- A block plane's blade is levelled by a small lever under it. This piece is fixed to the lever and pushes the blade sideways.
- Datum: the lever's upper face. The lever is 2 mm sheet with a 4.1 mm hole.
- The blade's underside is 2.2 mm above the datum and its top 4.2 mm. Its slot is 11 mm wide, hardened, and slides lengthwise past this piece.
- Nothing may stand above the blade's top, where the clamping cap slides.
- Below the lever there is 1.5 mm of free depth.
- Side load on the slot's wall: up to 270 N, either way.
- Lost motion in the slot should stay under 0.5 mm.
- Hidden, lightly oiled; 20,000 a year.

The contact has to work at any angle of the lever, so it is round: a disc of 10.6 mm, with 0.4 mm of play in the slot. It stands 3.9 mm above the lever, which covers 1.7 mm of the blade's thickness and stays 0.3 mm below its top. The edges are rounded to 0.4 mm so that the blade drops over it easily.

A 4 mm tenon goes through the lever and is riveted below, with a head 6 mm across and 1 mm high inside the 1.5 mm of room. With 270 N about 3 mm above the lever, the tenon would bend with 270 × 3.05 / 6.3 mm³ = 131 MPa, even without help from the disc's broad shoulder.

It is cold headed in C10C. The disc is case hardened because it rubs on a hardened wall; the tenon has to stay soft for setting.

CAD program (CadQuery, mm):

```python
"""Lateral disc, drawn upside down as riveted: z = 0 is the lever's upper face, and the blade lies toward -z."""

import cadquery as cq

LATERAL_T = 2
DISC_D = 10.6
DISC_H = 3.9
DISC_TENON = 4
DISC_HEAD_D = 6
DISC_HEAD_H = 1

disc = (
    cq.Workplane("XY")
    .circle(DISC_D / 2)
    .extrude(-DISC_H)
    .edges("%CIRCLE")
    .fillet(0.4)
)

tenon = cq.Workplane("XY").circle(DISC_TENON / 2).extrude(LATERAL_T)

head = (
    cq.Workplane("XY", origin=(0, 0, LATERAL_T))
    .circle(DISC_HEAD_D / 2)
    .extrude(DISC_HEAD_H)
    .faces(">Z")
    .edges()
    .fillet(0.8 * DISC_HEAD_H)
)

result = disc.union(tenon).union(head)
```
